On a small robot's idle front wheel, something has to fill the space between the wheel's bearing and the block that holds the axle, one on each side, so that the wheel stays central. Measured from the wheel's mid-plane along the axle, the bearing's flange ends at 10.0 mm and the block's face is at 11.5 mm. The flange is acetal and 8 mm across. The axle is a plain 3 mm steel pin. Leave 0.4 mm free on each side.

The wheel turns at about 70 rpm and pushes sideways with 1.2 N when the robot turns. It runs dry, among carpet fluff. 200 a year.

The gap is 1.5 mm, and 0.4 mm of it stays free, so the ring is 1.1 mm thick. Without it the wheel could wander 3 mm from side to side instead of 0.8 mm.

It is turned from nylon bar, which runs dry against the acetal flange. The 7 mm outside diameter stays within the 8 mm flange, so nearly the whole face bears: 1.2 N on about 28 mm² is next to nothing. The 3.2 mm bore slides freely on the pin. Both faces are plain, so it can go on either way round.

The part in FreeCAD (millimetres):

```python
"""Spacer. Centres the front wheel between its blocks. The axle runs along Z; z = 0 is the face toward the wheel, 10.4 mm from the wheel's mid-plane"""

import FreeCAD as App
import Part
from FreeCAD import Vector

FRONT_W = 18
FLOAT = 0.4  # end float at each thrust face
FRONT_BLOCK_X, FRONT_BLOCK_W = 19, 15
BUSH_FLANGE_T = 1
SPACER_D, SPACER_BORE = 7, 3.2
SPACER_X = FRONT_W / 2 + BUSH_FLANGE_T + FLOAT
SPACER_T = FRONT_BLOCK_X - FRONT_BLOCK_W / 2 - SPACER_X

spacer = Part.makeCylinder(SPACER_D / 2, SPACER_T)
bore = Part.makeCylinder(SPACER_BORE / 2, SPACER_T + 2, Vector(0, 0, -1))

result = spacer.cut(bore)
Part.show(result)
```
